The clear plastic door of a machine guard, 1191 mm high, needs a stiff free edge; this part runs along it on the inside. A full-height stop plate lies 40 mm behind the pane's back and laps the door by 18 mm from its free edge. On the outside is a handle strip with M4 threads 12 mm from that edge, at ±110, ±330 and ±550 mm from mid-height. A coded magnet with two M4 inserts, 30 mm apart about mid-height, sits on the side toward the hinges, 8 mm behind the pane. Its screws must be out of reach while the door is shut. The magnet holds the door there, and a hand may tug at one end with 50 N; the edge should give less than 2 mm. Sixty a year are wanted.

Stiffness at low weight calls for a box section, and the stop fixes its depth at 40 mm. I saw it from 20 x 40 mm aluminium box with 2 mm walls, to the door's full height. Its second moment is about 44,500 mm⁴. A tug of 50 N at 595 mm from the magnet bends it by 50 x 595³/(3 x 70,000 x 44,500) = 1.1 mm. It weighs 0.7 kg.

Screws through the whole box would crush it, so each goes in through an 8.5 mm hole in one wall and bears on the other, which has a 4.5 mm hole. Six of them draw the handle strip against the pane from inside. The magnet's two screws enter from the free edge's side, which faces the door post when the door is shut.

The model, in OpenSCAD:

```openscad
/*
Door stile. Each screw goes in through one wall, and bears on the other.

The origin is in the middle of the box at mid-height, 12 mm from the door's free edge and 20 mm behind the pane's back.
x points to the free edge, y away from the pane, and z up.
*/

$fn = 96;

CLEAR_4 = 4.5;
FRAME_TOP = 778;
PAD_T = 12;
DECK_T = 15;
DECK_Z = FRAME_TOP + PAD_T + DECK_T;
P = 45;
GUARD_TOP = 2090;
Z_SILL = DECK_Z + P / 2;
Z_ROOF = GUARD_TOP - P / 2;
PANE_T = 5;
PANE_GAP = 2;
GUARD_DOOR_HEIGHT = Z_ROOF - Z_SILL - P - 2 * PANE_GAP;
STILE = [20, P - PANE_T];
STILE_WALL = 2;
STILE_SCREW_ZS = [-550:220:550];
ACTUATOR_Y = 13;
ACTUATOR_SCREWS = [-15, 15];

width = STILE[0];
depth = STILE[1];
eps = 0.01;

module rounded_rectangle(size, r) {
    offset(r = r)
        square([size[0] - 2 * r, size[1] - 2 * r], center = true);
}

// A hole down from the origin, through one wall.
module drilled(d) {
    translate([0, 0, -STILE_WALL - eps])
        cylinder(d = d, h = STILE_WALL + 2 * eps);
}

difference() {
    linear_extrude(height = GUARD_DOOR_HEIGHT, center = true)
        difference() {
            rounded_rectangle(STILE, STILE_WALL + 0.5);
            rounded_rectangle([width - 2 * STILE_WALL, depth - 2 * STILE_WALL], 0.5);
        }

    for (hole = [[-1, CLEAR_4], [1, 8.5]]) {
        s = hole[0];
        d = hole[1];

        for (z = STILE_SCREW_ZS)
            translate([0, s * depth / 2, z])
                rotate([-s * 90, 0, 0])
                    drilled(d);

        for (z = ACTUATOR_SCREWS)
            translate([s * width / 2, ACTUATOR_Y - PANE_T - depth / 2, z])
                rotate([0, s * 90, 0])
                    drilled(d);
    }
}
```
